- Lets water out of a closed tank onto a mop cloth, drop by drop, as a pump lets air into the tank. With the pump off, it should hold the water back.
- Flow: 0.5 to 2 mL a minute through each nozzle. The water stands up to 16 mm deep.
- It sits in the tank's floor plate, which is 2.4 mm thick. From below, a recess 8 mm across and 1.2 mm deep leaves a 1.2 mm web, with a 5 mm hole through it.
- The cloth lies against the plate's underside, so nothing may stick out below.
- The joint with the plate must not leak.
- Two per robot: 300,000 a year.

The nozzle has to pass water in drops and seal its own hole, so it is a soft plug of compression-moulded silicone.

The stem is 5.3 mm across in a 5 mm hole, which squeezes it tight. An 8 mm flange rests on the plate inside the tank, and a 6 mm bead snaps out below the web. The nozzle is therefore held without glue. Its tip ends flush with the plate's underside, level with the cloth.

Inside, a passage of more than 2 mm narrows to a bore of 0.8 mm at the tip. Only a short length is fine, so there is less to clog. The bore doesn't set the flow: with air let in freely, a full tank would drive about 0.6 x 0.5 mm² x 0.6 m/s = 0.18 mL a second through it, or 11 mL a minute. The pump's air has to keep it to 0.5 to 2 mL.

Across a wetted 0.8 mm bore, surface tension can hold up to 4 x 0.072 / 0.0008 = 360 Pa, against about 180 Pa from the 18 mm of water above the tip. That counts only while the tip hangs free. The cloth touches the tip and draws the water away, so with the cloth on it is the closed tank that holds the water back: a little runs out, until the air above it is below the air outside by 180 Pa plus the cloth's suction. This works only if the stopped pump lets no air through, and if the wetted bores keep air from bubbling in against the cloth's suction. Silicone wets poorly, so this margin is still to be tested, with a dry cloth and with a wet one on the plate.

The model, in CadQuery:

```python
"""Drip nozzle."""

import cadquery as cq

TAPE_THICK = 0.6
PLATE_Z = (3, 5.4)


def turned(*profile):
    """A profile in radius and height, revolved about the Z axis."""
    return cq.Workplane("XZ").polyline(profile).close().revolve(360, (0, 0), (0, 1))


def bead(r, z):
    """A ring that snaps behind a hole's edge at z; it strips off its mould."""
    return turned((r - 0.3, z), (r + 0.35, z - 0.1), (r + 0.35, z - 0.35), (r - 0.3, z - 1))


def drip_nozzle_blank():
    """Its fine bore keeps air out, so that the closed tank holds the water back until the pump lets air in."""
    tip = PLATE_Z[0] - PLATE_Z[1]
    return turned((0.4, tip), (2.3, tip), (2.65, tip + 0.5), (2.65, 0), (4, 0), (4, 1), (1.2, 1), (1.1, tip + 1), (0.4, tip + 0.6))


result = drip_nozzle_blank().union(bead(2.65, PLATE_Z[0] + 2 * TAPE_THICK - PLATE_Z[1]))
```
